Job: a footing for the gearmotor that drives a ballast trolley by belt. It sits on a 20 mm square V-slot bar that runs across the trolley; M5 nuts can stand anywhere in the slot along the bar's top.

The motor hangs on a sheet-metal angle whose foot is 38 mm wide, centred on the bar, and reaches from 17 to 67 mm left of the trolley's middle. It has 3.4 mm holes 28 and 58 mm left, 13 mm either side of the bar's centre line. The motor's shaft lies along the bar, 17 mm above the underside of that foot, and must come 26.5 mm above the bar.

Parts of the deck rise above the bar up to 21 mm from the middle, and a bracket starts at 94 mm. The motor gets warm to the touch and reacts with up to 1.3 N m about its shaft. The belt runs down from both sides of its pulley, at the trolley's middle, and then pulls the shaft down with at least 80 N. We build one.

The height is settled by the shaft: 26.5 − 17 = 9.5 mm. The shelf is a plain block of that thickness, 38 mm wide like the angle's foot. It runs from 23 to 90 mm left, between the deck and the bracket.

Two M5 x 10 screws with button heads, 2.75 mm high, hold it to the bar, 38 and 80 mm left. The first lies under the angle's foot, so the heads are sunk 4.5 mm, with 5 mm of plastic left beneath them. The 1.3 N m tips the shelf over the bar's edge, 10 mm from the screws, and pulls each with about 65 N.

The angle is held by four self-tapping screws in 2.3 mm pilot holes. These are blind, ending 0.9 mm above the shelf's underside. The same torque pulls two of them with about 20 N each.

The belt's 80 N acts 23 mm beyond the shelf's end and tips the motor over it, with 1.84 N m. That adds about 26 N to each of the angle's two far screws, 35 mm from that end, and about 32 N to the far M5 screw, 57 mm from it. The worst of them then carry no more than about 46 N and 97 N, as the same pull also holds the angle and the shelf down against the torque; these are still light loads for such screws. A tighter belt adds in proportion.

Since the motor is warm, the shelf is PETG and not PLA. It is printed flat, without support.

The model, in build123d:

```python
"""Motor shelf. X runs right from the trolley's middle, Y forward from the bar's centre line, Z up; the bar's top is at z = 48.5."""

from functools import cache
from build123d import *

UP = (0, 0, 1)
RIGHT = (1, 0, 0)
FORE = (0, 1, 0)
SIDES = (1, -1)  # right then left, or front then rear
CUT = Mode.SUBTRACT
CELL = 20
VEE_HUB = 11
SPACER_L = 6
M5_CLEAR = 5.5
WOOD_L = 25
WOOD_PILOT = 2.7
TAPPING_PILOT = 2.3
PLATE_T = 5
DECK_T = 7
DECK_FOOT = CELL / 2 + VEE_HUB / 2 + SPACER_L
DECK_TOP = DECK_FOOT + DECK_T
SHELF_X = (-90, -18)
SHELF_H = 9.5
SHELF_SCREWS = (-38, -80)
ANGLE_T = 1.9
ANGLE_W = 38
ANGLE_HOLES = [(x, s * 13) for x in (-28, -58) for s in SIDES]


def spot(x, y, z, out=UP, along=None):
    """A place whose z axis points out of the face that it lies on."""
    return Location(Plane((x, y, z), along or (RIGHT if out[0] == 0 else FORE), out))


def slab(x0, x1, y0, y1, z0, z1, mode=Mode.ADD):
    with Locations(((x0 + x1) / 2, (y0 + y1) / 2, (z0 + z1) / 2)):
        Box(abs(x1 - x0), abs(y1 - y0), abs(z1 - z0), mode=mode)


def drill(places, d, depth):
    with Locations(*places):
        Cylinder(d / 2, depth, align=(Align.CENTER, Align.CENTER, Align.MAX), mode=CUT)


def pilot(places, length=WOOD_L, d=WOOD_PILOT):
    """Pilot holes for screws whose heads lie at these places."""
    drill(places, d, length + 1)


def lifted(places, by):
    return [p * Pos(0, 0, by) for p in places]


CROSS_TOP = DECK_TOP + CELL
SHELF_SLOTS = [spot(x, 0, CROSS_TOP) for x in SHELF_SCREWS]
ANGLE_SCREWS = [spot(x, y, CROSS_TOP + SHELF_H + ANGLE_T) for x, y in ANGLE_HOLES]


@cache
def make_motor_shelf():
    with BuildPart() as part:
        slab(SHELF_X[0], SHELF_X[1] - 5, -ANGLE_W / 2, ANGLE_W / 2, CROSS_TOP, CROSS_TOP + SHELF_H)
        fillet(part.edges().filter_by(Axis.Z), 2)
        drill(lifted(SHELF_SLOTS, SHELF_H), 10.5, SHELF_H - PLATE_T)
        drill(lifted(SHELF_SLOTS, SHELF_H), M5_CLEAR, SHELF_H)
        pilot(ANGLE_SCREWS, 9.5, TAPPING_PILOT)
    return part.part


result = make_motor_shelf()
```
